- A 5-inch-class propeller for an aerobatic quadcopter, turning clockwise seen from above.
- Thrust: 15 N at 30,000 rpm. The motor gives 0.22 N·m peak and 0.11 N·m lasting.
- Datum: the motor's axis and its flat seat, 12 mm across. From the seat's edge the motor's top slopes down, 1.4 mm lower at radius 13.4.
- An M5 stud stands 13.7 mm above the seat. The flanged lock nut needs 6.3 mm of it.
- The next rotor's axis is 135.4 mm away, with a propeller of the same size. The body's side is 69 mm from the axis.
- Beginners hit grass and gravel; propellers are changed daily.
- 2,000 a year of this hand.

It is a wear part with twisted blades, so I mould it. PA6 bends before it shatters.

The diameter is 130 mm, which leaves 5.4 mm to the next disc. Three blades share the thrust at about 90 mm of pitch. Their angle falls from 33° at radius 10 to 13° at the tip.

Each blade weighs about 0.8 g with its centroid near 27 mm. At 30,000 rpm it pulls with some 215 N, or 14 MPa at the root. Thrust adds roughly 30 MPa of bending there. That is close to the limit of moist nylon, so the root is about 2.7 mm thick at the hub, measured upright, and a spin test must confirm it.

The hub is 7 mm high, which leaves 6.7 mm of stud for the nut. Six blind cores reduce its walls to about 1.1 mm, so it cools evenly. The mould parts on the blade edges: a 0.15 mm land at the nose and 0.3 mm at the trailing edge.

CAD program (CadQuery, mm):

```python
"""Propeller CW."""

import math
import cadquery as cq

HUB_D, HUB_H, HUB_BORE, HUB_DRAFT, BLADES, CAMBER = 13.2, 7, 5.1, 1, 3, 0.05
NOSE_LAND, TRAILING_EDGE = 0.15, 0.3  # the mould parts on both
AEROFOIL = [(0.03, 0.5), (0.1, 0.8), (0.3, 1), (0.55, 0.85), (0.8, 0.45)]  # shares of the chord from the nose, and of the full thickness
HUB_CORES, HUB_CORE_R, HUB_CORE_D, HUB_CORE_H = 6, 4.55, 1.7, 4.5
BLADE = [  # radius, leading edge, trailing edge, height, blade angle, thickness
    (4.5, 3.3, -3.5, 3.5, 36, 2.8), (10, 4.4, -5.3, 3.5, 33, 2.6), (18, 5.6, -7.2, 3.5, 30, 2.2), (27, 6.3, -7.2, 3.6, 26.5, 1.8),
    (37, 6.2, -6.1, 3.8, 21.5, 1.45), (47, 5.3, -4.7, 4.1, 17, 1.15), (56, 3.8, -3.4, 4.4, 14.5, 0.85), (61.5, 2.4, -2.7, 4.6, 13.5, 0.7),
    (64, 1.2, -2.1, 4.7, 13, 0.55), (65, 0.1, -1.3, 4.7, 13, 0.45)]


def blade_point(row, share, thickness):
    """A point of a blade's section: at a share of the chord from the nose, half a thickness over the cambered mean line."""
    r, lead, trail, z, angle, _ = row
    chord = lead - trail
    return cq.Vector(r, lead - share * chord, z + (0.5 - share) * chord * math.tan(math.radians(angle)) + 4 * CAMBER * chord * share * (1 - share) + thickness / 2)


def blade_section(row):
    edges = [NOSE_LAND + share * (TRAILING_EDGE - NOSE_LAND) for share, _ in AEROFOIL]
    stations = [(0, NOSE_LAND), *((share, edge + full * (row[5] - edge)) for (share, full), edge in zip(AEROFOIL, edges)), (1, TRAILING_EDGE)]
    upper, lower = ([blade_point(row, share, side * thick) for share, thick in stations] for side in (1, -1))
    back, face = (cq.Edge.makeSpline(points, parameters=[math.sqrt(share + 0.002) for share, _ in stations]) for points in (upper, lower))
    return cq.Wire.assembleEdges([back, cq.Edge.makeLine(upper[-1], lower[-1]), face, cq.Edge.makeLine(lower[0], upper[0])])


def blade():
    return cq.Workplane(obj=cq.Solid.makeLoft([blade_section(row) for row in BLADE]))


def make_propeller_ccw():
    waist, bore_draft, one_blade = HUB_H / 2 * math.tan(math.radians(HUB_DRAFT)), 0.07, blade()
    propeller = (
        cq.Workplane("XZ")
        .polyline([(HUB_BORE / 2 + bore_draft, 0), (HUB_D / 2 - waist, 0), (HUB_D / 2, HUB_H / 2), (HUB_D / 2 - waist, HUB_H), (HUB_BORE / 2, HUB_H)])
        .close()
        .revolve(360, (0, 0, 0), (0, 1, 0))
    )
    for i in range(BLADES):
        propeller = propeller.union(one_blade.rotate((0, 0, 0), (0, 0, 1), i * 360 / BLADES))
    core = cq.Solid.makeCone(HUB_CORE_D / 2, HUB_CORE_D / 2 - 0.1, HUB_CORE_H)
    cores = cq.Workplane("XY").polarArray(HUB_CORE_R, 30, 360, HUB_CORES).eachpoint(lambda loc: core.moved(loc), True)
    return propeller.cut(cores)


result = make_propeller_ccw().mirror("XZ")
```
